In a small servo's gear train this pinion drives the output wheel. It turns on a fixed pin and carries the wheel that drives it.

Requirements, with z = 0 at the shim it stands on:
- Pin: hardened, 2.00 mm, running play 0.01 to 0.02 mm.
- Output wheel: 33 teeth, module 0.5, shift −0.4, 11.0 mm away, z 0 to 3.0; ratio 3 : 1.
- Its own wheel is a separate piece, 1.8 mm thick, above z 3.2, and passes 0.65 N m. Pressing it on closes a bore by up to 0.01 mm.
- A bush face lies at z 5.05.
- Tooth forces at stall: 216 N and 93 N, both to the same side.
- Greased, about 600 rpm, 3,000 a year.

A ratio of 3 : 1 on 11.0 mm centres gives 11 teeth of module 0.5. So few teeth would be undercut without a profile shift of about 0.35; I use 0.4, which also matches the wheel's −0.4.

The blank is hobbed over its full 5.0 mm, then the top 1.8 mm is turned down to 5.8 across. The shortened teeth form a stub that keys the wheel, so the flanks carry the 0.65 N m. The full teeth below leave a step of 0.5 mm for the wheel to seat on, and a taper over the first 0.3 mm leads the stub in.

The bore is 2.02: 0.01 for running and 0.01 for what the press closes. It is lapped to a gauge pin after hardening. The 309 N spreads over 2 x 5 mm, or 31 MPa.

16MnCr5, case-hardened, gives hard flanks and a hard bore over a tough core.

The model, in build123d:

```python
"""Third pinion."""

import math
from collections import namedtuple
from build123d import *

SHIFT, PRESSURE_ANGLE, BACKLASH = 0.4, 20, 0.01  # backlash of each gear; the whole train leaves 0.5 degrees of play at the output
Gear = namedtuple("Gear", "module teeth shift addendum backlash", defaults=[BACKLASH])
TOPPED = 0.9  # shortened teeth, for a tip land of 0.4 module or more
THIRD_PINION = Gear(0.5, 11, SHIFT, TOPPED)
PIN_D = 2
GEAR_PLAY, BORE_CLOSURE = 0.01, 0.01  # a gear's running play on its pin, and what its bore closes when the wheel is pressed on
GEAR_BORE = PIN_D + GEAR_PLAY + BORE_CLOSURE  # reamed, and lapped to a gauge pin after hardening
LEAD_IN = 0.2
TAPER = 0.1
TAPER_L = 0.3
SLEEVE_D = 3.2
THIRD_PINION_L, THIRD_WHEEL_T, THIRD_STUB_D = 5.0, 1.8, 5.8
FOOT = (Align.CENTER, Align.CENTER, Align.MIN)


def level(z):
    return Plane.XY.offset(z)


def polar(radius, degrees):
    return radius * math.cos(math.radians(degrees)), radius * math.sin(math.radians(degrees))


def half_section(*corners):
    """The section of a turned piece, from (diameter, height) corners."""
    with BuildSketch(Plane.XZ) as section:
        with BuildLine():
            Polyline(*[(d / 2, z) for d, z in corners], close=True)
        make_face()
    return section.sketch


def tip_d(gear):
    return gear.module * (gear.teeth + 2 * gear.addendum + 2 * gear.shift)


def root_d(gear):
    return gear.module * (gear.teeth - 2.5 + 2 * gear.shift)


def working_d(gear):
    """Where the flanks end and the rounded root begins."""
    return root_d(gear) + gear.module / 2


def base_d(gear):
    return gear.module * gear.teeth * math.cos(math.radians(PRESSURE_ANGLE))


def half_tooth(gear, d):
    """Half the angle that an involute tooth spans at diameter d."""
    pressure = math.radians(PRESSURE_ANGLE)
    here = math.acos(min(base_d(gear) / d, 1))
    at_pitch = (math.pi / 2 + 2 * gear.shift * math.tan(pressure) - gear.backlash / gear.module) / gear.teeth
    return math.degrees(at_pitch + math.tan(pressure) - pressure - math.tan(here) + here)


def toothed(gear, z=0):
    """A spur gear's outline: one tooth on +x, and its pattern."""
    foot, tip, step = working_d(gear), tip_d(gear), 360 / gear.teeth
    start = max(foot, base_d(gear))

    def flank(d, side):
        return polar(d / 2, side * half_tooth(gear, d))

    with BuildLine() as tooth:
        for side in (-1, 1):
            if start > foot:
                Line(flank(foot, side), flank(start, side))
            ThreePointArc(flank(start, side), flank(0.6 * start + 0.4 * tip, side), flank(tip, side))
        ThreePointArc(flank(tip, -1), (tip / 2, 0), flank(tip, 1))
        ThreePointArc(flank(foot, 1), polar(root_d(gear) / 2, step / 2), polar(foot / 2, step - half_tooth(gear, foot)))
    with BuildSketch(level(z)) as outline:
        make_face([edge.rotate(Axis.Z, k * step) for k in range(gear.teeth) for edge in tooth.edges()])
    return outline.sketch


gear = THIRD_PINION
length = THIRD_PINION_L
stub_d = THIRD_STUB_D
stub_l = THIRD_WHEEL_T
stub_on_top = True
sleeve_l = 0

end, inward = (length, -1) if stub_on_top else (0, 1)
bore, edge, top = GEAR_BORE, LEAD_IN / 2, length + sleeve_l
with BuildPart() as pinion:
    extrude(toothed(gear), amount=length)
    turned_away = [(stub_d - 2 * TAPER, 0), (tip_d(gear) + 1, 0), (tip_d(gear) + 1, stub_l), (stub_d, stub_l), (stub_d, TAPER_L)]
    revolve(half_section(*[(d, end + inward * z) for d, z in turned_away]), Axis.Z, mode=Mode.SUBTRACT)
    if sleeve_l:
        Cylinder(SLEEVE_D / 2, top, align=FOOT)
    revolve(half_section((0, 0), (bore + 2 * edge, 0), (bore, edge), (bore, top - edge), (bore + 2 * edge, top), (0, top)), Axis.Z, mode=Mode.SUBTRACT)

result = pinion.part
```
